Background: a robot's wrist housing is open at one end, where a drive board and its plugs stick out. People may touch this end while the arm works.

Requirements, from the housing's rim face outward:

- Rim: 91.4 across, four M3 threads on a 78.4 circle at 45°.
- A foam gasket lies between, to be squeezed from 2 to 1.3 mm; it then pushes back with about 90 N.
- Board: 66 across, outer face at 4.6, with plugs and wires up to 27.
- The screws' clamping force must not depend on the foam or creep away with time.
- Outer edges rounded at least 5 mm; nothing sharp or standing proud.
- Coolant splash and oil mist.
- Removable for service with a hexagon key.
- 150 a year, with no money for tooling.

With no tooling allowed, the cover is sintered in PA12 and painted. It is a round cup that continues the housing's outline, 30 mm high with a 2.5 mm wall. Over the gasket, its ceiling lies 28.8 from the rim face, just above the wires.

Nylon creeps under a tight screw. Each screw therefore has a sleeve whose bottom is bored 4.8 mm for a steel limiter. The limiter stands on the housing, takes the clamping force and sets the gasket's 1.3 mm. The nylon carries only the foam's 90 N.

The sleeves are 10 mm across, which leaves about 1 mm to the board. Above the limiter they open to 6.2 mm, so the heads sink deep inside and a plug can close each hole.

At the rim the wall thickens to 5 mm to give the gasket a land, and runs back into the thin wall on a 45° slope. The outer edge is rounded 6 mm.

The model, in build123d:

```python
"""Wrist cover. z = 0 is its own rim, 1.3 outward of the housing's rim face; z points outward."""

import math
from typing import NamedTuple
from build123d import *

WRIST_OFFSET = 80
PITCH = {2.5: 0.45, 3: 0.5, 4: 0.7, 5: 0.8, 6: 1, 8: 1.25, 10: 1.5, 16: 2, 20: 1.5}
LEAD_IN = 0.4
DRAFT = 1.5
SLOPE = math.tan(math.radians(DRAFT))
SWING_R = 82
SWING_END = 92
ELBOW_R = 64
ELBOW_END = 74
WRIST_R = 47.5
WRIST_END = -68
WRIST_CAP = 30
WRIST_TOP = -88
COVER_WALL, COVER_GRIP, BOSS_D, SLEEVE_BORE = 2.5, 4, 9, 6.2
LIMITER_SEAT = 4.8
X, Y, Z = Vector(1, 0, 0), Vector(0, 1, 0), Vector(0, 0, 1)
RIMS = {
    "Swing": (Plane((0, SWING_END, 0), Z, Y), SWING_R, 8),
    "Elbow": (Plane((0, ELBOW_END, 0), Z, Y), ELBOW_R - ELBOW_END * SLOPE, 6),
    "Wrist": (Plane((0, WRIST_END, 0), X, -Y), WRIST_R + WRIST_END * SLOPE, 4),
    "Interface": (Plane((WRIST_TOP, 0, WRIST_OFFSET), Z, -X), WRIST_R, 4),
}
STANDING, HANGING = (Align.CENTER, Align.CENTER, Align.MIN), (Align.CENTER, Align.CENTER, Align.MAX)


class Holes(NamedTuple):
    """A pattern of like holes; the face's z points out of the work."""

    face: Plane
    spots: list
    d: float
    depth: float
    how: str = "drill"  # or "tap", "ream"
    blind: bool = False
    counterbore: tuple = None
    countersink: float = 0
    relief: float = 1  # drilled past the end of a blind reamed hole

    def places(self, rise=0):
        sunk = self.counterbore[1] if self.counterbore else 0
        return [self.face.location * Pos(x, y, rise - sunk) for x, y in self.spots]

    def threads(self):
        return [{"male": False, "d": self.d, "pitch": PITCH[self.d], "from": a.position, "to": b.position}
                for a, b in zip(self.places(), self.places(-self.depth))]


def level(z, way=1):
    """The face at height z that looks up, or down (way -1)."""
    return Plane((0, 0, z), X, Z * way)


def circle(d, count, start=0):
    return [(d / 2 * math.cos(a), d / 2 * math.sin(a)) for a in (math.radians(start + 360 * k / count) for k in range(count))]


def drill(*patterns):
    for holes in patterns:
        top = holes.places(holes.counterbore[1] if holes.counterbore else 0)
        with Locations(*top):
            Cylinder(holes.d / 2, holes.depth, align=HANGING, mode=Mode.SUBTRACT)
            if holes.how == "tap" and holes.blind:
                Cylinder((holes.d - PITCH[holes.d]) / 2, holes.depth + 2 * PITCH[holes.d], align=HANGING, mode=Mode.SUBTRACT)
            if holes.how == "ream" and holes.blind and holes.relief:
                Cylinder(holes.d / 2 - 0.1, holes.depth + holes.relief, align=HANGING, mode=Mode.SUBTRACT)
            if holes.counterbore:
                Cylinder(holes.counterbore[0] / 2, holes.counterbore[1], align=HANGING, mode=Mode.SUBTRACT)
            if holes.countersink:
                Cone(holes.d / 2, holes.countersink / 2, (holes.countersink - holes.d) / 2, align=HANGING, mode=Mode.SUBTRACT)


def stepped(outside, inside=None, lead=LEAD_IN):
    """The section (radius, z) of a turned piece, with its edges chamfered. Both sides are given as z, diameter, z, diameter, ... z."""
    side = lambda row: [(d / 2, z) for k, d in enumerate(row[1::2]) for z in row[2 * k:2 * k + 3:2]]
    points = [Vector(p) for p in side(outside) + side(inside or (outside[0], 0, outside[-1]))[::-1]]
    section = []
    for a, b, c in zip(points[-1:] + points, points, points[1:] + points[:1]):
        size = min(lead, 0.45 * (b - a).length, 0.45 * (c - b).length)
        outer = size and b.X > 0 and (b - a).cross(c - b).Z > 0
        section += [b + (a - b).normalized() * size, b + (c - b).normalized() * size] if outer else [b]
    return [(p.X, p.Y) for p in section]


def turn(section, face=Plane.XY, mode=Mode.ADD):
    """Revolves a section (radius, z) about the z axis of a face."""
    with BuildSketch(Plane(face.origin, face.x_dir, -face.y_dir)) as sketch:
        Polygon(*section, align=None)
    return revolve(sketch.sketch, Axis(face.origin, face.z_dir), mode=mode)


def rod(d, z0, z1, face=Plane.XY, mode=Mode.ADD):
    return turn(stepped((z0, d, z1), lead=0), face, mode)


def rim_holes(name):
    face, r, count = RIMS[name]
    return Holes(face, circle(2 * r - BOSS_D - 4, count, 180 / count), 3, 7, "tap", blind=True)


def cover_holes(spots, height, d=LIMITER_SEAT):
    return Holes(level(height), spots, d, height, counterbore=(SLEEVE_BORE, height - COVER_GRIP))


name = "Wrist"
height = WRIST_CAP
edge = 6
hole = LIMITER_SEAT

r, spots = RIMS[name][1], rim_holes(name).spots
with BuildPart() as room:
    Cylinder(r - COVER_WALL, height - COVER_WALL, align=STANDING)
    fillet(room.edges().sort_by(Axis.Z)[-1], edge - COVER_WALL)
    turn([(r - 5, 0), (r, 0), (r, 7), (r - 5, 2)], mode=Mode.SUBTRACT)
    for x, y in spots:
        rod(BOSS_D + 1, 0, height, Plane((x, y, 0)), Mode.SUBTRACT)
with BuildPart() as cover:
    Cylinder(r, height, align=STANDING)
    fillet(cover.edges().sort_by(Axis.Z)[-1], edge)
    add(room.part, mode=Mode.SUBTRACT)
    drill(cover_holes(spots, height, hole))

result = cover.part
```
